- Frames a touchscreen on the front of a robot's round head, and covers the hole behind it.
- Datum: the point just before the screen's middle, on a flat of the head that leans back 16 degrees. It lies 197 mm before the head's axis and 1,031 mm above the floor.
- Away from the flat, the head is a cone: radius 210 mm at height 915 and 205.5 at 1,100. Its top edge starts to round off at 1,086.
- The hole is 156 x 90 mm, centred on the datum.
- Screen: glass 130 x 82 mm, its front 0.7 mm behind the flat, with 108 x 65 mm active. Its clamping flange lies 7 mm behind the flat, with 3.2 mm holes 142 mm apart across and 68 mm up.
- A 1 mm foam gasket, squeezed to 0.7, seals the glass.
- Hands push on it with up to 75 N, and it is wiped with disinfectant.
- 200 a year.

The head's flat becomes narrower than the hole and runs out toward the bottom, so the pod must bridge from a flat face to a curved wall. Its back is the head's own shape, with 0.15 mm for the adhesive at the curved wall and no gap on the flat, where the face rests. That back, thin side walls and bosses inside would make a costly mould for 200 a year. Printed PA12 needs none, and paint closes its surface against the wipes.

The face is 3 mm thick and lies on the flat above the hole. It is 206 mm wide, so its 3 mm side walls meet the curved wall 22 mm outside the hole, and are bonded there by their edges. It reaches 54 mm up, which ends just under the head's rounded edge, and 62 mm down. From there the underside slopes down and back to the curved wall, and reaches 80 mm down at the sides. The window is 118 x 72 mm, 5 and 3.5 mm clear of the active area.

Four 8 mm bosses, 7 mm long, meet the screen's flange. Their 2.3 mm holes for tapping screws run 1.5 mm into the face, and 1.5 mm stays closed. Outer edges have a 7 mm radius.

CAD program (build123d, mm):

```python
"""Screen pod. Its origin is the middle of the screen's opening, on the outer face, 3 mm before the datum on the head's flat; x runs across, y up the face and z outward."""

import functools
import math
from build123d import *

WALL = 3
BODY_TOP = 908
BODY_R = 210
SEAM_H = 7
SEAM_GAP = 1.3  # the head's rim ends this far above HEAD_Z
HEAD_Z, HEAD_TOP, HEAD_R, HEAD_EDGE = BODY_TOP + SEAM_H, 1100, 205.5, 14
DISH_R, DISH_DEPTH, DISH_SLOPE = 164, 5, 7
ROOF_Z = HEAD_TOP - DISH_DEPTH
HEAD_FORM = [(0, 0), (DISH_R, 0, 5), (DISH_R + DISH_SLOPE, DISH_DEPTH, 6), (HEAD_R, DISH_DEPTH, HEAD_EDGE), (BODY_R, HEAD_Z + SEAM_GAP - ROOF_Z)]
POD_X, POD_Z, POD_LEAN = 200, 1032, 16  # middle of the screen
POD_W, POD_UP, POD_DOWN, POD_CHIN, POD_EDGE, POD_DEPTH = 206, 55, 62, 25, 7, 70
POD_OPENING = (118, 72)
SCREEN_PITCH = (142, 68)
SCREEN_BOSS = 7
HANGING = (Align.CENTER, Align.CENTER, Align.MAX)


def sin(degrees):
    return math.sin(math.radians(degrees))


def cos(degrees):
    return math.cos(math.radians(degrees))


def grid(pitch, x=0, y=0):
    """The four corners of a rectangle about x, y."""
    return [(x + i * pitch[0] / 2, y + j * pitch[1] / 2) for i in (-1, 1) for j in (-1, 1)]


def outline(*corners):
    """A polygon through corners (x, y), or (x, y, radius) where it is rounded."""
    with BuildSketch() as sketch:
        Polygon(*[corner[:2] for corner in corners], align=None)
        for x, y, radius in [corner for corner in corners if len(corner) == 3]:
            fillet(sketch.vertices().sort_by_distance((x, y, 0))[0], radius)
    return sketch.sketch


def beside(line, offset):
    """The line of corners that runs offset to the left of the given one."""
    ways = [(Vector(*b[:2]) - Vector(*a[:2])).normalized() for a, b in zip(line, line[1:])]
    moved = []
    for corner, before, after in zip(line, [ways[0], *ways], [*ways, ways[-1]]):
        mitre = (before + after) * (offset / (1 + before.dot(after)))
        inward = math.copysign(1, before.cross(after).Z)
        moved.append((corner[0] - mitre.Y, corner[1] + mitre.X, *[radius - inward * offset for radius in corner[2:]]))
    return moved


def half_section(*corners):
    """An outline of (radius, height) corners, ready to be revolved about z."""
    return Plane.XZ * outline(*corners)


def cup(form, inset=0, past=0):
    """The half section of all that lies inside a formed shell's outer face by inset, carried on past its rim."""
    up = math.copysign(1, form[-1][1] - form[0][1])
    *corners, (r1, z1) = beside(form, up * inset)
    (r0, z0), rim = corners[-1][:2], form[-1][1] + up * past
    return half_section(*corners, (r0 + (r1 - r0) * (rim - z0) / (z1 - z0), rim), (0, rim))


def facing(origin, normal, across=None):
    """The place at origin whose z axis is the normal."""
    return Plane(origin=origin, x_dir=across, z_dir=normal).location


def level(points, height, turn=Location()):
    """Places at one height."""
    return [Pos(x, y, height) * turn for x, y in points]


ROOF = Pos(0, 0, ROOF_Z)
POD = facing((POD_X, 0, POD_Z), (cos(POD_LEAN), 0, sin(POD_LEAN)), (0, 1, 0))


@functools.cache
def head_body(inset=0, past=0):
    """All that lies inside the head's outer face by inset. The front has a leaning flat for the screen pod, which a negative inset leaves in place."""
    with BuildPart() as head:
        revolve(cup(HEAD_FORM, inset, past), Axis.Z)
        flat = Plane(ROOF.inverse() * POD).offset(-WALL - max(inset, 0))
        split(bisect_by=flat, keep=Keep.BOTTOM)
    return head.part


def pod_block(inset):
    low = -POD_DOWN + inset * (1 - sin(POD_CHIN)) / cos(POD_CHIN)
    with BuildPart() as block:
        extrude(Plane.YZ * outline((POD_UP - inset, -inset), (low, -inset), (low - (POD_DEPTH - inset) * math.tan(math.radians(POD_CHIN)), -POD_DEPTH), (POD_UP - inset, -POD_DEPTH)),
                POD_W / 2 - inset, both=True)
        fillet(block.edges().filter_by(lambda edge: edge.center().Z > 1 - POD_DEPTH), POD_EDGE - inset)
    return block.part


with BuildPart() as pod:
    add(pod_block(0))
    add(pod_block(WALL), mode=Mode.SUBTRACT)
    add(POD.inverse() * ROOF * head_body(-0.15), mode=Mode.SUBTRACT)
    with BuildSketch():
        RectangleRounded(*POD_OPENING, 2)
    extrude(amount=-WALL, mode=Mode.SUBTRACT)
    with Locations(*level(grid(SCREEN_PITCH), -WALL)):  # bosses for the screen
        Cylinder(4, SCREEN_BOSS, align=HANGING)
    with Locations(*level(grid(SCREEN_PITCH), 1.5 - WALL)):
        Cylinder(2.3 / 2, SCREEN_BOSS + 2, align=HANGING, mode=Mode.SUBTRACT)

result = pod.part
```
